- Motor shaft and tool holder in one, 12,000 rpm. Datum: rear face of the front bearings; z rearwards, in mm.
- Tools: ER20 collets (ISO 15488), M25 x 1.5 collet nut, shanks to 13. Nut torque 80 N m, held on the shaft by a spanner.
- Front bearings: bore 25, z -28 to 0, clamped by a nut with M25 x 1.5 thread at z -41 to -34 and a 25.02 guide bore at -31.5 to -28.
- Rotor core and a balance ring at each end of it: bore 16, z 22.5 to 133.5, 0.56 N m.
- Rear bearing: bore 12, z 142 to 150, then an M12 x 1 nut, 8 long.
- Wall with an 11 mm hole at z 158.5 to 160.5.
- Fan: seat from z 161.5, bore 9 with flats 8 apart, hub 8 long, M4 screw.
- A ring with a 29.8 bore passes over everything behind z 0.
- Force at the tool end, z -70: 150 N across, 150 N along. Socket run-out 0.01 at most.

Collets wear the socket and the run-out limit is tight, so the shaft is turned from 16MnCr5, case-hardened, and ground on its seats.

The tip has the 8 degree socket with a 20 mm mouth, then a 13.5 mm bore for the shank, which ends 42 mm from the tip. Flats 21 mm across sit behind the collet thread. Counting only the 21 mm round within them, 80 N m gives 58 MPa of shear.

A 29 mm shoulder stops the front bearings and still passes the 29.8 mm ring. Both journals are drawn 0.002 mm over their bearings' bores. The rotor seat is 16.04 mm, for a shrink fit without a key. Reliefs beside the ground seats let the wheel run out. The 15 mm one ahead of the rotor is the most stressed by the side force: 53 N at the rear bearing × 123.5 mm / 331 mm³ = 20 MPa.

The fan's seat is 7.8 mm long, so its screw clamps the 8 mm hub.

CAD program (build123d, mm):

```python
"""Shaft."""

import math
from build123d import *

TAP_DRILL = {3: 2.5, 4: 3.3, 5: 4.2}
PILOT = 2  # drilled beyond the thread
FRONT_BORE = 25
REAR_BORE = 12
REAR_B = 8
REAR_AT = 142
LOCK_B = 8
JOURNAL_FIT = 0.002  # the bearings are picked by their marked bores to be so tight on the js4 journals
ROTOR_FIT = 0.04
NUT_AT = -41
NUT_THREAD_L = 7
NUT_RELIEF_L = 2.5
CORE_AT = 33
CORE_L = 90
ROTOR_BORE = 16
BALANCE_L = 10.5
CORE_END = CORE_AT + CORE_L
TIP_AT, ER_THREAD, ER_PITCH, ER_THREAD_L, ER_MOUTH, ER_ANGLE = -70, 25, 1.5, 15, 20, 8
TOOL_BORE, TOOL_DEEP = 13.5, 42  # room for the cutter's shank
NECK_D, NECK_END, FLATS_AF, FLATS_AT, FLATS_L = 23, -42, 21, -51.5, 9
SHOULDER_D, SHOULDER_L, SHOULDER_R, ROTOR_STOP, REAR_STOP = 29, 8, 0.5, 19, 15
FAN_AT, FAN_SEAT, FAN_AF, SHAFT_END, END_TAP = 161.5, 9, 8, 169.3, 11  # two flats drive the fan; its locked screw only keeps it on
CENTRE_D, CENTRE_BORE, CENTRE_DEEP = 6.7, 4.3, 3.2  # DIN 332-D M4 centre
ER_DEEP = (ER_MOUTH - TOOL_BORE) / 2 / math.tan(math.radians(ER_ANGLE))
LAND_D = 10.6
UP = (Align.CENTER, Align.CENTER, Align.MIN)


def section(points):
    """Half the section of a round piece, from (diameter, z)."""
    return Face(Wire.make_polygon([(d / 2, 0, z) for d, z in points]))


def band(d0, d1, z0, z1):
    return section([(d0, z0), (d1, z0), (d1, z1), (d0, z1)])


def drilled(d, depth):
    """A blind hole with the drill's point, from z = 0 down."""
    return Solid.revolve(section([(0, 0), (d, 0), (d, -depth), (0, -depth - 0.18 * d)]), 360, Axis.Z)


def tapped(size, depth):
    return drilled(TAP_DRILL[size], depth + PILOT) + Solid.make_cylinder(size / 2, depth, Plane.XY.offset(-depth))


NUT_RELIEF = (ER_THREAD + 0.5, NUT_THREAD_L, NUT_THREAD_L + NUT_RELIEF_L)
LOCK_AT = REAR_AT + REAR_B
LOCK_END, SEAT_AT, SEAT_END = LOCK_AT + LOCK_B, CORE_AT - BALANCE_L, CORE_END + BALANCE_L
SHAFT_RELIEFS = [(NECK_D - 0.2, NUT_AT + NUT_RELIEF[1], NUT_AT + NUT_RELIEF[2]), (FRONT_BORE - 0.5, -2.5, 0), (ROTOR_BORE - 1, SEAT_AT, SEAT_AT + 2.5),
                 (REAR_BORE - 1, REAR_AT, REAR_AT + 2.5), (REAR_BORE - 1.4, LOCK_AT - 0.5, LOCK_AT + 1.5)]


def shaft_front(stock=0, under=0):
    """From the tip to the shoulder; stock would be added to the diameters that are ground, and under would take the threads' crests below size. Both are 0 here."""
    thread_end, crest, journal, (_, relief, journal_at) = TIP_AT + ER_THREAD_L, ER_THREAD - under * ER_PITCH, FRONT_BORE + JOURNAL_FIT + stock, SHAFT_RELIEFS[0]
    return [(NECK_D, TIP_AT), (crest, TIP_AT + 1), (crest, thread_end - 1), (NECK_D, thread_end), (NECK_D, NECK_END), (crest, NECK_END + 1),
            (crest, relief + 1), (journal, journal_at), (journal, -stock / 5), (SHOULDER_D, -stock / 5)]


def shaft_rear(stock=0, under=0):
    """From the fan end to the shoulder."""
    crest, journal, seat = REAR_BORE - under, REAR_BORE + JOURNAL_FIT + stock, ROTOR_BORE + ROTOR_FIT + stock
    return [(FAN_SEAT - 0.6, SHAFT_END), (FAN_SEAT, SHAFT_END - 0.3), (FAN_SEAT, FAN_AT), (LAND_D, FAN_AT), (LAND_D, LOCK_END), (crest, LOCK_END - 0.6), (crest, LOCK_AT + 1),
            (journal, LOCK_AT), (journal, REAR_AT), (REAR_STOP, REAR_AT), (REAR_STOP, SEAT_END + 2), (seat, SEAT_END), (seat, SEAT_AT), (ROTOR_STOP, SEAT_AT),
            (ROTOR_STOP, SHOULDER_L + 5), (SHOULDER_D, SHOULDER_L)]


with BuildPart() as shaft:
    revolve(section([(0, TIP_AT), *shaft_front(), *shaft_rear()[::-1], (0, SHAFT_END)]), Axis.Z)
    for d, z0, z1 in SHAFT_RELIEFS:
        revolve(band(d, SHOULDER_D, z0, z1), Axis.Z, mode=Mode.SUBTRACT)
    for z in 0, SEAT_AT, REAR_AT:
        fillet(shaft.edges().filter_by(GeomType.CIRCLE).filter_by_position(Axis.Z, z - 0.1, z + 0.1).sort_by(SortBy.RADIUS)[0], SHOULDER_R)
    with Locations((0, 0, TIP_AT)):
        Cone(ER_MOUTH / 2, TOOL_BORE / 2, ER_DEEP, align=UP, mode=Mode.SUBTRACT)
        add(drilled(TOOL_BORE, TOOL_DEEP), rotation=(180, 0, 0), mode=Mode.SUBTRACT)
    for across, start, length in (FLATS_AF, FLATS_AT, FLATS_L), (FAN_AF, FAN_AT, SHAFT_END - FAN_AT):
        with Locations((0, across / 2 + 2, start), (0, -across / 2 - 2, start)):
            Box(NECK_D, 4, length, align=UP, mode=Mode.SUBTRACT)
    with Locations((0, 0, SHAFT_END)):
        add(tapped(4, END_TAP), mode=Mode.SUBTRACT)
        CounterSinkHole(CENTRE_BORE / 2, CENTRE_D / 2, CENTRE_DEEP, 60)

result = shaft.part
```
